Under the deck of a drone's parachute pod, a cover on each side encloses a hanging pocket of the piston and lets in air, at least 200 mm² a side, to fill the space behind the piston when it shoots upward. Take the pod's axis at the deck's underside as datum: the mechanism housing's flat wall stands 24 mm to the side, and the pocket fills the space from 25.4 mm out to a radius of 49 mm, is 59 mm long, and hangs 57 mm down with lower edges rounded by 18 mm. Thread-forming deck screws 2.2 x 9.5 come down 27.2 mm to the side and 38 mm fore and aft, and reach 6.5 mm below the deck; the propeller's tips pass near, so the cover must stay within a 57 mm radius. It meets rain and wind outdoors, and 8,000 are needed a year.

The cover carries little load but must keep its shape beside a propeller, so it is moulded in PA6-GF30 with a 2 mm wall.

It is part of a drum of 52 mm radius, cut off flat 0.3 mm from the housing; only the screw bosses come nearer, to 0.2 mm. That leaves 1 mm round the pocket and 5 mm from the drum to the radius limit. The flat rims at its ends reach a radius of 56 mm, 1 mm inside the limit. From 48 mm below the deck it narrows as a cone, following the pocket's rounded foot.

Beyond 40 mm from the axis plane the upper edge slopes away by 18° and leaves a slot under the deck. Air enters there and through two notches in the upper edge, and passes round the pocket, where at least 240 mm² stays free.

One shape fits both sides, turned by half a turn. A mould slide from above forms the face under the deck and the pilot holes. A flat rim stands out at each end; the drum also has four small holes.

The part in CadQuery (millimetres):

```python
"""Parachute cheek. The pod's axis is z, and the deck's underside lies at z = 160."""

import math
import cadquery as cq

DRAFT = 1
WALL = 2  # of mouldings
SEAM = 0.3  # between two covers
PILOT = 1.8  # for thread-forming screws


def tan(degrees):
    return math.tan(math.radians(degrees))


POD_D = 104
CHUTE_HALF = 24
CHUTE_Z = (98, 160)
CHEEK_SCREWS = [(27.2, y) for y in (-38, 38)]
CHEEK_LIP = 49.5  # a flat rim stands out at each end of a cheek
CHEEK_START = CHUTE_HALF + SEAM
CHEEK_SLOT = 40  # a cheek meets the deck with its top face, as far out as that
CHEEK_MARKS, SCALLOP, CHEEK_HOLE = (-25, 25), (20, 162), (1.6, (113.5, 135.5))  # along the cheek; diameter and height of the notches in its rim, and of its small holes


def cheek_skin(inset=0):
    """Open above, to the pod."""
    r, top = POD_D / 2 - inset, CHUTE_Z[1]
    return (
        cq.Workplane("XZ")
        .polyline([(0, 78 + 1.3 * inset), (16, 78 + 1.3 * inset), (r, 112 + 0.5 * inset), (r, top + 5), (0, top + 5)])
        .close()
        .revolve(360, (0, 0, 0), (0, 1, 0))
    )


def above(x, degrees):
    """All that lies over a plane through the deck's underside at x, which falls outward."""
    plane = cq.Plane(origin=(x, 0, CHUTE_Z[1]), xDir=(0, 1, 0), normal=(tan(degrees), 0, 1))
    return cq.Workplane(plane).rect(200, 200).extrude(20)


def from_outside():
    """A workplane that touches the pod's side and looks inward, with z up."""
    return cq.Workplane(cq.Plane(origin=(POD_D / 2, 0, 0), xDir=(0, -1, 0), normal=(-1, 0, 0)))


def hollow_corner(edge):
    """Where the cone meets the cylinder inside, and where the rims meet the skin outside."""
    at = edge.Center()
    inside = edge.geomType() == "CIRCLE" and abs(at.z - (112 + 0.5 * WALL)) < 0.1
    outside = abs(at.x - (CHEEK_START + WALL)) < 0.1 and abs(at.y) < 45 and abs(at.z - 135) < 5
    return inside or outside


# skin and rims
rim_bottom, rim_top = 110, CHUTE_Z[1] - 0.1
rim = (
    cq.Workplane("YZ", origin=(CHEEK_START, 0, (rim_bottom + rim_top) / 2))
    .placeSketch(cq.Sketch().rect(2 * CHEEK_LIP, rim_top - rim_bottom).vertices().fillet(1.5))
    .extrude(WALL, taper=2)
)
inner_side = cq.Workplane("YZ", origin=(CHEEK_START, 0, 0)).rect(500, 500).extrude(-100)
cheek = cheek_skin().union(rim).cut(cheek_skin(WALL)).cut(inner_side)
cheek = cheek.edges().filter(hollow_corner).fillet(WALL / 2)

# notches and small holes
(notch, notch_z), (hole, heights) = SCALLOP, CHEEK_HOLE
notches = from_outside().pushPoints([(y, notch_z) for y in CHEEK_MARKS]).circle(notch / 2).extrude(18, taper=DRAFT)
holes = from_outside().pushPoints([(y, z) for y in CHEEK_MARKS for z in heights]).circle(hole / 2).extrude(18, taper=DRAFT)
cheek = cheek.cut(notches).cut(holes)

# screw bosses
bosses = (
    from_outside()
    .pushPoints([(y, CHUTE_Z[1] - 3) for _, y in CHEEK_SCREWS])
    .rect(4.8, 12)
    .extrude(POD_D / 2 - (CHEEK_SCREWS[0][0] - 3), taper=0.5)
    .intersect(cheek_skin(WALL / 2))
)
cheek = cheek.union(bosses)

cheek = cheek.cut(above(CHEEK_START, 0.6))
cheek = cheek.cut(above(CHEEK_SLOT, 18))  # a slot under the deck, which lets air in behind the piston

pins = cq.Workplane("XY", origin=(0, 0, CHUTE_Z[1] + 5 - 13)).pushPoints(CHEEK_SCREWS).circle(PILOT / 2).extrude(13)
result = cheek.cut(pins)
```
